- Balances a plate shaker, so that it doesn't shake the instrument around it.
- What it balances: about 1.15 kg moving on a circle of 0.5 mm radius, at up to 1,500 rpm.
- Datum: the motor shaft's axis, and the top of the plate under which the motor hangs.
- Shaft: 6 mm, with a flat that faces the way the moving mass is offset.
- Height: the next part on the shaft starts 10 mm above the plate.
- An inductive sensor looks at the weight from the side, to find the parking angle. Its face stands 26 mm from the axis and reaches from 0 to 5.5 mm above the plate. Range 3 mm.
- Indoors; drips are possible.
- One per machine, 150 a year.

The moment to balance is 1,150 g x 0.5 mm = 575 g mm. Left alone, it would pull with 14 N at full speed.

Steel suits twice: it is dense, and the inductive sensor sees it. I mill the weight from flat bar and zinc plate it. At 8 mm thick it has 1 mm free above and below. A radius of 24.5 mm leaves 1.5 mm to the sensor.

A half disc of that size gives 2/3 x 24.5³ x 8 x 0.00785 = 616 g mm. The small hub on the other side, 8 mm in radius, takes off 21, which leaves 595 g mm, within 4% of the need. That hub holds an M3 set screw on the shaft's flat, which fixes the weight opposite the moving mass. The half disc gives the sensor one clear pulse per turn.

CAD program (build123d, mm):

```python
"""Counterweight. z = 0 is its underside, 1 mm above the plate, on the shaft's axis; the moving mass is offset toward +x."""

from functools import cache
from math import dist
from build123d import *

SHAKER_SHAFT = 6
WEIGHT_R = 24.5
WEIGHT_T = 8
UP = (0, 0, 1)
RIGHT = (1, 0, 0)
HANGING = (Align.CENTER, Align.CENTER, Align.MAX)
LEAD_IN = 0.4  # at the mouth of every reamed or bored hole


def both(size, middle=0):
    return (middle - size, middle + size)


def on(outward, points):
    """Places on a face that looks that way."""
    return [Location(Plane(p, z_dir=outward)) for p in points]


def span(xs, ys, radius=0, mode=Mode.ADD):
    """A rectangle of the sketch, by its limits."""
    with Locations((sum(xs) / 2, sum(ys) / 2)):
        if radius:
            RectangleRounded(abs(xs[1] - xs[0]), abs(ys[1] - ys[0]), radius, mode=mode)
        else:
            Rectangle(abs(xs[1] - xs[0]), abs(ys[1] - ys[0]), mode=mode)


def holes(places, d, depth, lead_in=0):
    with Locations(*places):
        Cylinder(d / 2, depth, align=HANGING, mode=Mode.SUBTRACT)
        if lead_in:
            Cone(d / 2, d / 2 + lead_in, lead_in, align=HANGING, mode=Mode.SUBTRACT)


def corners(sketch, *points):
    return [min(sketch.vertices(), key=lambda v: dist((v.X, v.Y), p)) for p in points]


@cache
def make_counterweight():  # 595 g mm balance 1.15 kg of platform, nests and filled plates at 0.5 mm; steel, for the index sensor
    with BuildPart() as weight:
        with BuildSketch() as outline:
            Circle(WEIGHT_R)
            span((0, WEIGHT_R), both(WEIGHT_R), mode=Mode.SUBTRACT)
            Circle(8)
            fillet(corners(outline, (0, -8), (0, 8)), 3.5)
        extrude(amount=WEIGHT_T)
        holes(on(UP, [(0, 0, WEIGHT_T)]), SHAKER_SHAFT, WEIGHT_T, LEAD_IN)
        holes(on(RIGHT, [(8, 0, WEIGHT_T / 2)]), 3, 8)
    return weight.part


result = make_counterweight()
```
